This frame holds three servos and a microphone behind the right half of a robot's mouth; three a year. Datum: the head plate's top, on the midline, at the face's rear edge. The plate starts 13 mm back, but from 45 to 53.5 out it reaches 11 forward. M3 plate screws: 49.5 mm out, 6 forward and 18 back; 25 out, 18 back. The servos (case 22.8 × 12.2 mm, ear holes 27.8 apart, stall 0.3 N m) go in with leads attached. The lip servo's shaft points to the midline, 36 forward, 9.5 up, horn face 4.4 out. Two corner shafts, 8 and 21 below, point outward and 30° forward from 33.5 out, 24 forward. An eye bracket rests 17.5 up, with M3 screws 5.6 out, 11.5 back and 37 out, 16 back, and a 2 mm tapping screw 14.9 out, 47 forward. When the nose is pushed, the skull's cheek bar comes to rest on the frame, 53.7 forward and 12 to 17.5 up. Teeth screw on 20 below, 11.4 out, 39 forward. The 6 mm microphone listens through a soft nostril 7.3 out, 59.5 forward, 6 below, shielded from gear noise.

Three servos at two angles, a bracket above and teeth below leave no simple direction to machine from, so I sinter the frame in PA12. A 3 mm floor lies on the head plate and reaches forward past it. The lip servo screws to a 4 mm wall above it; the corner servos share a 4 mm wall below, turned 30° to match their shafts. Each servo window is open on one side, so the case goes in with its lead. Two 7 mm posts with M3 inserts, a 4 mm rib and the lip servo's wall carry the eye bracket, and a 6 mm post reaches down to the teeth. The wall's front end takes the bracket's tapping screw and stops the cheek bar. For the microphone I form a cup for a rubber boot, which seals on a closed duct. The duct ends in a 4.2 mm spout with a 5 mm bead, over which the soft nostril is stretched, so the microphone hears the room rather than the gears. Two slots and a headed peg guide the leads.

The part in FreeCAD (millimetres):

```python
"""Right mouth frame.

The origin lies 40 mm above the brief's datum: the head plate's top is at z = -40. x points to the robot's left, y backward, z up.
The frame is built on the left, at +x, and mirrored to the right at the end.
"""

import math
import FreeCAD as App
import Part
from FreeCAD import Vector

NOSTRIL_X, NOSTRIL_Z, NOSTRIL_D = 7.3, -46, 3  # both are open, and the microphone listens through one
X, Y, Z = Vector(1, 0, 0), Vector(0, 1, 0), Vector(0, 0, 1)
PLAY = 0.2
LINK_T = 2
SHOULDER = LINK_T + 2 * PLAY
PILOT = 1.7
M3_CLEAR = 3.4
INSERT_D = 4
INSERT_L = 4
SERVO_FRONT, SERVO_TAIL, SERVO_WIDTH, SERVO_EAR_TOP, SERVO_HOLE = 6.1, 16.7, 12.2, 12.5, 2.5
SERVO_WALL = 4


def plane(origin, x_dir, z_dir):
    """The placement of a plane with the given x direction and normal."""
    return App.Placement(origin, App.Rotation(x_dir, z_dir.cross(x_dir), z_dir, "ZXY"))


def shifted(on, x, y, z):
    """A plane moved along its own axes."""
    return on * App.Placement(Vector(x, y, z), App.Rotation())


FOOT_Z = (-22.5, -19.5)
FOOT_BOLTS, FOOT_SCREW = [(5.6, 11.5), (37, 16)], (14.9, -47)
STACK_PITCH = 13
FLOOR_Z = (-40, -37)
FLOOR_OUTLINE = [(8.2, -50), (22, -50), (38, -38), (47, -22), (53, -10), (53, 23), (2, 23), (2, 8), (8.2, 5)]
FLOOR_BOLTS = [(49.5, -6), (49.5, 18), (25, 18)]
CHEEK_REST_Y = -53.7  # the skull's cheek bar comes to rest here when the nose is pushed
LEAD_WAY = ((34, 46), (2, 12))
TIE_POST, TIE_HEAD, TIE_ROOM = 3.4, 1.8, 4  # a square peg for a cable tie, how far its head stands out, and the width left for the tie
FLOOR_TIE = Vector(47.7, 7, -30)
LIP_Z, LIP_LUG = -30.5, 2
LIP_FACE = LIP_LUG + SHOULDER
# Each servo's plane lies at its horn's face: x toward the tail, z out along the shaft
LIFT_SERVO = plane(Vector(LIP_FACE, -36, LIP_Z), Y, -X)
CORNER_TURN = 30
CORNER_OUT = Vector(math.cos(math.radians(CORNER_TURN)), -math.sin(math.radians(CORNER_TURN)), 0)
CORNER_TAIL = Z.cross(CORNER_OUT)
CORNER = plane(Vector(33.5, -24, 0), CORNER_TAIL, CORNER_OUT)  # through the horn faces of both corner servos: x backward and outward, y up
CORNER_UP_Z = -48
CORNER_LOW_Z = CORNER_UP_Z - STACK_PITCH
CORNER_UP_SERVO = shifted(CORNER, 0, CORNER_UP_Z, 0)
CORNER_LOW_SERVO = shifted(CORNER, 0, CORNER_LOW_Z, 0)
ELECTRET_MIC_H = 2.7  # height of the can, without terminals and cloth (0.2)
SPOUT_AT = Vector(NOSTRIL_X, -59.5, NOSTRIL_Z)
SPOUT = plane(SPOUT_AT, -X, -Y)  # a closed duct leads from the microphone to a spout, over which the right nostril is stretched
SPOUT_D = 4.2
SPOUT_BORE = 2.4
SPOUT_L = 5.5
SPOUT_BEAD = (5, 1.2)
MIC_AT = Vector(12, -53, -48.5)
MIC = plane(MIC_AT, (SPOUT_AT - MIC_AT).cross(Z), SPOUT_AT - MIC_AT)
BOOT_D = 8.4
BOOT_LIP = 0.8
TEETH_POST = (11.4, -39)
PALATE_Z = (-62.5, -60)
FORK_BOLT = (16, 19.5)


def block(x, y, z, on=App.Placement()):
    """A box between the limits along the three axes of a plane."""
    box = Part.makeBox(x[1] - x[0], y[1] - y[0], z[1] - z[0], Vector(x[0], y[0], z[0]))
    return box.transformed(on.toMatrix())


def rounds(spots, d, span, on=App.Placement()):
    """Bosses or holes at spots of a plane, between two heights over it."""
    return [
        Part.makeCylinder(d / 2, span[1] - span[0], Vector(u, v, span[0])).transformed(on.toMatrix())
        for u, v in spots
    ]


def disc(on, d, span):
    """A boss or hole around a plane's origin."""
    return rounds([(0, 0)], d, span, on)[0]


def slab(outline, span, radius):
    """An outline with rounded corners, extruded between two heights."""
    points = [Vector(x, y, span[0]) for x, y in outline]
    corners = []
    for i, point in enumerate(points):
        before = (points[i - 1] - point).normalize()
        after = (points[(i + 1) % len(points)] - point).normalize()
        half = before.getAngle(after) / 2
        middle = (before + after).normalize()
        reach = radius / math.tan(half)
        corners.append((
            point + before * reach,
            point + middle * (radius / math.sin(half) - radius),
            point + after * reach,
        ))
    edges = []
    for i, (start, middle, end) in enumerate(corners):
        edges.append(Part.Arc(start, middle, end).toShape())
        edges.append(Part.LineSegment(end, corners[(i + 1) % len(corners)][0]).toShape())
    return Part.Face(Part.Wire(edges)).extrude(Vector(0, 0, span[1] - span[0]))


def around(size):
    return -size / 2, size / 2


def servo_seat(mount, width):
    """The window for a servo's case, and the pilot holes of its two screws."""
    deep = (-SERVO_EAR_TOP - 0.1, -SERVO_EAR_TOP + SERVO_WALL + 0.1)
    ear_holes = [(-SERVO_FRONT - SERVO_HOLE, 0), (SERVO_TAIL + SERVO_HOLE, 0)]
    window = block((-SERVO_FRONT - 0.25, SERVO_TAIL + 0.25), width, deep, mount)
    return [window] + rounds(ear_holes, PILOT, deep, mount)


def tie_post(at, root):
    """A peg that stands up from its root, with a tie's place at its given point. Its head leans away from the bundle and keeps the tie on."""
    on = App.Placement(at, App.Rotation())
    head = (-TIE_POST / 2, TIE_POST / 2 + TIE_HEAD)
    return [
        block(around(TIE_POST), around(TIE_POST), (-root, TIE_ROOM / 2), on),
        block(head, head, (TIE_ROOM / 2, TIE_ROOM / 2 + TIE_HEAD), on),
    ]


def microphone_seat():
    """The boot snaps in from behind, and its lip seals on the mouth of a duct that ends in the nostril's spout."""
    back = -ELECTRET_MIC_H - BOOT_LIP

    def duct(start, mouth, end):
        wires = [
            Part.Wire(Part.makeCircle(mouth / 2)).transformed(shifted(MIC, 0, 0, start).toMatrix()),
            Part.Wire(Part.makeCircle(end / 2)).transformed(SPOUT.toMatrix()),
        ]
        return Part.makeLoft(wires, True)

    bead = Part.makeCone(SPOUT_BEAD[0] / 2, SPOUT_D / 2 - 0.1, SPOUT_BEAD[1], Vector(0, 0, SPOUT_L - SPOUT_BEAD[1]))
    bodies = [
        block((10, 16), (-53.5, -48.5), (MIC_AT.z + 4, FLOOR_Z[1])),
        disc(MIC, BOOT_D + 2.4, (back - 0.8, 2 * BOOT_LIP)),
        duct(2 * BOOT_LIP, BOOT_D - 2, SPOUT_D),
        disc(SPOUT, SPOUT_D, (0, SPOUT_L - SPOUT_BEAD[1])),
        bead.transformed(SPOUT.toMatrix()),
    ]
    holes = [
        disc(MIC, BOOT_D - PLAY, (back, BOOT_LIP - 0.1)),
        disc(MIC, BOOT_D - 0.8, (back - 3, back)),
        duct(BOOT_LIP - 0.1, NOSTRIL_D, SPOUT_BORE),
        disc(SPOUT, SPOUT_BORE, (0, SPOUT_L)),
    ]
    return bodies, holes


def mouth_frame():
    """One half of the mouth's frame: a lip servo on its floor, corner servos under it, posts for the eye bracket."""
    wall = (LIP_FACE + SERVO_EAR_TOP - SERVO_WALL, LIP_FACE + SERVO_EAR_TOP)
    low = CORNER_LOW_Z - SERVO_WIDTH / 2
    mic_bodies, mic_holes = microphone_seat()

    bodies = [
        block(wall, (-50, -13.5), (FLOOR_Z[1], FOOT_Z[0])),
        block(wall, (CHEEK_REST_Y, -50), (FOOT_Z[0] - 5.5, FOOT_Z[0])),
    ]
    bodies += mic_bodies
    bodies.append(block((17, 21), (-10, 21), (FLOOR_Z[1], FOOT_Z[0])))
    bodies += rounds(FOOT_BOLTS, 7, (FLOOR_Z[1], FOOT_Z[0]))
    bodies.append(block((-11.5, 22.5), (low, FLOOR_Z[0]), (-SERVO_EAR_TOP, -SERVO_EAR_TOP + SERVO_WALL), CORNER))
    bodies += rounds([TEETH_POST], 6, (PALATE_Z[1], FLOOR_Z[0]))
    bodies += tie_post(FLOOR_TIE, FLOOR_TIE.z - FLOOR_Z[1])

    holes = servo_seat(LIFT_SERVO, (-10, LIP_Z - FLOOR_Z[1]))
    holes += mic_holes
    holes.append(block((18, 21), (-51, -44.5), FLOOR_Z))  # for the microphone's lead
    holes += servo_seat(CORNER_UP_SERVO, (-10, SERVO_WIDTH / 2 + 0.25))
    holes += servo_seat(CORNER_LOW_SERVO, (-10, 10))
    holes += rounds([TEETH_POST], PILOT, (PALATE_Z[1], PALATE_Z[1] + 5))
    holes.append(block(*LEAD_WAY, FLOOR_Z))
    holes += rounds(FLOOR_BOLTS, M3_CLEAR, FLOOR_Z)
    holes += rounds(FOOT_BOLTS, INSERT_D, (FOOT_Z[0] - INSERT_L - 1.5, FOOT_Z[0]))
    holes += rounds([FOOT_SCREW], PILOT, (FOOT_Z[0] - 5.5, FOOT_Z[0]))
    holes += rounds([FORK_BOLT], M3_CLEAR, (FLOOR_Z[0], FLOOR_Z[0] + 1))  # for the tip of a screw that comes up through the head plate and holds the neck's fork under it

    frame = slab(FLOOR_OUTLINE, FLOOR_Z, 1)
    for body in bodies:
        frame = frame.fuse(body)
    frame = frame.removeSplitter()
    for hole in holes:
        frame = frame.cut(hole)
    return frame.removeSplitter()


result = mouth_frame().mirror(Vector(0, 0, 0), X)
Part.show(result)
```
